The floor plate of a laboratory stirrer's bench stand. It carries an upright column near its rear edge and a beaker in front. Places are measured from the column's axis.
- Column: M12 × 1 stud, reaching 12.7 mm below a hexagon nut that stands on the plate.
- Beaker: 133 mm across, centred 145 mm forward, on a bonded stainless sheet 176 mm wide that runs from 20 to 280 mm forward.
- Four rubber feet, 20 mm across; their M4 screws reach 5 mm into the plate.
- No tipping when the stirring head, 27 N, hangs 113 mm behind the column.
- On a 10 degree slope the stirrer's centre of mass shifts 51 mm sideways; the feet must stand further out.
- Footprint within 230 × 350 mm.
- Water spills, wiping with isopropyl alcohol.
- 3,000 a year.

Weight does the work here. The rear feet stand 10 mm in front of the column, so the head tips with 27 N × 123 mm = 3.3 N m. A steel plate of 200 × 315 × 12 mm weighs 5.8 kg and resists with 5.8 × 9.81 × 0.130 = 7.4 N m. The same plate in aluminium would give 2.6 N m and tip.

The feet lie 80 mm either side of the middle, outside the 51 mm shift. Their threads are blind, because the rear pair lies beyond the sheet, where through holes would let spills under. The column's thread uses the full 12 mm.

The plate is cut out, then milled with a 4 mm bevel round its top edge. Two 8.5 mm holes bolt it to the fixture, so no clamp stands in the cutter's way; the sheet hides them. Corners are rounded, 8 mm in front and 20 mm behind. Powder coating keeps rust off.

The model, in FreeCAD:

```python
"""Base. The origin is in the middle of the underside; the front faces -Y, and the column's axis is at y = 140."""

import FreeCAD as App
import Part
from FreeCAD import Vector

BASE_W, BASE_L, BASE_T, BASE_BEVEL = 200, 315, 12, 4
BASE_FRONT_R, BASE_REAR_R = 8, 20
FEET = [(x, y) for x in (-80, 80) for y in (-130, 130)]
FOOT_TAP, FIXTURE_D, FIXTURE_HOLES = 7, 8.5, [(0, -90), (0, 80)]
COLUMN_Y = 140
STUD_D = 12


def drilled(d, depth, tap, tap_depth):
    """The room of a blind hole that goes down from z = 0, with its drill point and its thread."""
    down = Vector(0, 0, -1)
    thread = Part.makeCylinder(tap / 2, tap_depth, Vector(0, 0, 0), down)
    drill = Part.makeCylinder(d / 2, depth, Vector(0, 0, 0), down)
    point = Part.makeCone(d / 2, 0, 0.3 * d, Vector(0, 0, -depth), down)
    return thread.multiFuse([drill, point]).removeSplitter()


def plate(width, length, thickness, front_r, rear_r):
    body = Part.makeBox(width, length, thickness, Vector(-width / 2, -length / 2, 0))
    upright = [e for e in body.Edges if abs(e.CenterOfMass.z - thickness / 2) < 1e-3]
    body = body.makeFillet(front_r, [e for e in upright if e.CenterOfMass.y < 0])
    upright = [e for e in body.Edges if abs(e.CenterOfMass.z - thickness / 2) < 1e-3]
    return body.makeFillet(rear_r, [e for e in upright if e.CenterOfMass.y > 0])


base = plate(BASE_W, BASE_L, BASE_T, BASE_FRONT_R, BASE_REAR_R)
base = base.makeChamfer(BASE_BEVEL, [e for e in base.Edges if e.CenterOfMass.z > BASE_T - 1e-3])

holes = [Part.makeCylinder(STUD_D / 2, BASE_T + 2, Vector(0, COLUMN_Y, -1))]
for x, y in FIXTURE_HOLES:
    holes.append(Part.makeCylinder(FIXTURE_D / 2, BASE_T + 2, Vector(x, y, -1)))
for x, y in FEET:
    at = App.Placement(Vector(x, y, 0), App.Rotation(Vector(1, 0, 0), 180))
    holes.append(drilled(3.3, FOOT_TAP + 2, 4, FOOT_TAP).transformed(at.toMatrix()))

result = base.cut(holes)
Part.show(result)
```
